Once the battery of a cleaning robot is in, the rear edge of the shelf above it needs a removable prop, which also holds a 70 g line sensor for docking. Coordinates are x from the centreline, y rearward from mid-length and z from the floor. The prop stands on a deck at z 182 with M6 threads at (±79, 271), and bears on a mast's rear face at y 251, with M5 threads behind at x ±18, z 383. An actuator stands in its way, within x -27 to 52, y 253 to 307 and up to z 286. The sensor has M3 screws at x ±36, z 322, and looks rearward. The prop carries about 100 N downward, and comes out from behind when the battery is changed. Build 2,000 a year.

The prop must straddle the actuator, so it becomes an arch with two legs. The opening is 120 mm wide and reaches z 294, 8 mm clear at the tighter side and on top.

Stress is no issue: 100 N on two legs of 38 × 3 mm is 0.4 MPa. I choose 3 mm S235 because it can be laser-cut, bent for the feet, tapped M3 and powder coated.

The feet turn rearward, so all screws, in the deck and in the mast, are reached from behind with the rear cover off. A 64 mm wide tongue rises to z 394 for the two upper screws.

The sensor's M3 holes lie 28 mm above the opening and farther still from the sloping shoulder. The sensor is light, so six threads in the 3 mm sheet hold it.

The part in FreeCAD (millimetres):

```python
"""Battery gate. It props the shelf behind the battery, astride the mop's actuator, and carries the line sensor."""

import math
import FreeCAD as App
import Part
from FreeCAD import Vector

SIDES = (1, -1)
CLEAR = {3: 3.4, 4: 4.5, 5: 5.5, 6: 6.6, 8: 9}  # clearance holes, ISO 273 medium
SCAN_Z = 322
DECK_Z = 182
FRAME_T = 3
REAR_MAST_Y = 248


def spot(axis, at, p):
    """A point from its place along an axis and its two other coordinates, in the order x, y, z."""
    return Vector(*{"x": (at, p[0], p[1]), "y": (p[0], at, p[1]), "z": (p[0], p[1], at)}[axis])


def outline(axis, at, corners):
    """A closed wire square to an axis. A corner's third number is its radius."""
    points, stops = [spot(axis, at, c) for c in corners], []
    for k, (p, c) in enumerate(zip(points, corners)):
        if len(c) < 3 or not c[2]:
            stops.append((p, None, p))
            continue
        back, on = (points[k - 1] - p).normalize(), (points[(k + 1) % len(points)] - p).normalize()
        half = back.getAngle(on) / 2
        reach = c[2] / math.tan(half)
        stops.append((p + back * reach, p + (back + on).normalize() * (c[2] / math.sin(half) - c[2]), p + on * reach))
    edges = []
    for (a, mid, b), following in zip(stops, stops[1:] + stops[:1]):
        if mid is not None:
            edges.append(Part.Arc(a, mid, b).toShape())
        if (following[0] - b).Length > 1e-6:
            edges.append(Part.LineSegment(b, following[0]).toShape())
    return Part.Wire(edges)


def both(half):
    """A symmetric outline from its half on the plus side."""
    return half + [(-c[0], *c[1:]) for c in half[::-1]]


def pad(axis, a, b, corners):
    """Feature: an outline extruded along an axis from a to b."""
    return Part.Face(outline(axis, a, corners)).extrude(spot(axis, b - a, (0, 0)))


def holes(axis, a, b, d, spots):
    """Feature: a pattern of holes along an axis from a to b."""
    return [Part.makeCylinder(d / 2, b - a, spot(axis, a, p), spot(axis, 1, (0, 0))) for p in spots]


def bend(axis, a, b, corner, legs, t):
    """Feature: a square bend of inside radius t along an axis. corner is its outer corner, legs the ways that the plates leave it; they start 2 t from it."""
    (u, v), (su, sv) = corner, legs

    def at(r, angle):
        return spot(axis, a, (u + su * (2 * t - r * math.cos(angle)), v + sv * (2 * t - r * math.sin(angle))))

    outer, inner = ([at(r, k * math.pi / 4) for k in range(3)] for r in (2 * t, t))
    section = Part.Wire([
        Part.Arc(*outer).toShape(),
        Part.LineSegment(outer[2], inner[2]).toShape(),
        Part.Arc(*inner[::-1]).toShape(),
        Part.LineSegment(inner[0], outer[0]).toShape(),
    ])
    return Part.Face(section).extrude(spot(axis, b - a, (0, 0)))


GATE_FEET = [(s * 79, 271) for s in SIDES]
GATE_BOLT = (18, 383)


def mirrored(spots):
    return [(s * u, v) for s in SIDES for u, v in spots]


def pair(at, du=0, dv=0):
    return [(at[0] + s * du, at[1] + s * dv) for s in SIDES]


t, y, inner, outer = FRAME_T, REAR_MAST_Y + FRAME_T, 60, 98
gate = pad("y", y, y + t, both([(inner, 294, 12), (inner, DECK_Z + 2 * t), (outer, DECK_Z + 2 * t), (outer, 330, 20), (32, 364, 8), (32, GATE_BOLT[1] + 11, 6)]))
feet = []
for s in SIDES:
    feet.append(bend("x", s * inner, s * outer, (y, DECK_Z), (1, 1), t))
    feet.append(pad("z", DECK_Z, DECK_Z + t, [(s * inner, y + 2 * t), (s * inner, 282, 5), (s * outer, 282, 5), (s * outer, y + 2 * t)]))
gate = gate.multiFuse(feet).removeSplitter()
gate = gate.cut(
    holes("z", 180, 186, CLEAR[6], GATE_FEET)
    + holes("y", y - 1, y + 4, CLEAR[5], mirrored([GATE_BOLT]))
    + holes("y", y - 1, y + 4, 3, pair((0, SCAN_Z), 36))
)

result = gate
Part.show(result)
```
